- Ties the pedestal of a welding robot to a workshop floor.
- Above it stands a square steel column, 280 mm outside, 8 mm wall, outer corners of radius 12, centred on the plate.
- Below it, four M16 floor anchors on a 216 mm square, same centre. They are tightened from inside the column, through hand holes centred 90 mm above the plate.
- Tilting moment at the floor: 2,300 N m at the drives' peak torque. Robot and pedestal weigh 207 kg.
- Nothing may stand more than 10 mm outside the column, where people would trip on it.
- Dusty floor, wet when cleaned.
- 300 a year.

The moment pulls two anchors with 2,300 / (2 × 0.216) = 5.3 kN each. An anchor is 24 mm from the column's inner faces. If a strip only 48 mm wide carries that pull to one wall, a 12 mm plate sees 5,300 × 24 / (48 × 12² / 6) = 110 MPa, about half the yield of S235. The second wall at each corner helps further.

The plate is 296 mm square with corners of 20, so it stands out 8 mm all round the column. An outline that repeats the column's, 280 mm square, would leave no ledge for a fillet weld round the outside, and without that weld the seam stays open to the wash water. The 8 mm carry a fillet with 6 mm legs, and keep within the 10 mm allowed for an edge to trip on. Four plain 18 mm holes take the M16 anchors with 2 mm of play for their placing in the concrete.

A flat blank with round holes is laser-cut in one go. S235 welds readily to the column, and the two are painted together afterwards.

CAD program (CadQuery, mm):

```python
"""Floor plate."""

import cadquery as cq

COLUMN_W = 280
COLUMN_R = 12
PLATE_T = 12
WELD_LEDGE = 8  # all round the column, for a fillet weld with legs of 6
ANCHORS = 216  # square of four floor anchors, close to the column's corners
CLEAR = {3: 3.4, 4: 4.5, 5: 5.5, 6: 6.6, 8: 9, 10: 11, 16: 18}

plate_w = COLUMN_W + 2 * WELD_LEDGE

plate = (
    cq.Workplane("XY")
    .box(plate_w, plate_w, PLATE_T, centered=(True, True, False))
    .edges("|Z")
    .fillet(COLUMN_R + WELD_LEDGE)
    .faces(">Z")
    .workplane(origin=(0, 0, PLATE_T))
    .rect(ANCHORS, ANCHORS, forConstruction=True)
    .vertices()
    .hole(CLEAR[16])
)

result = plate
```
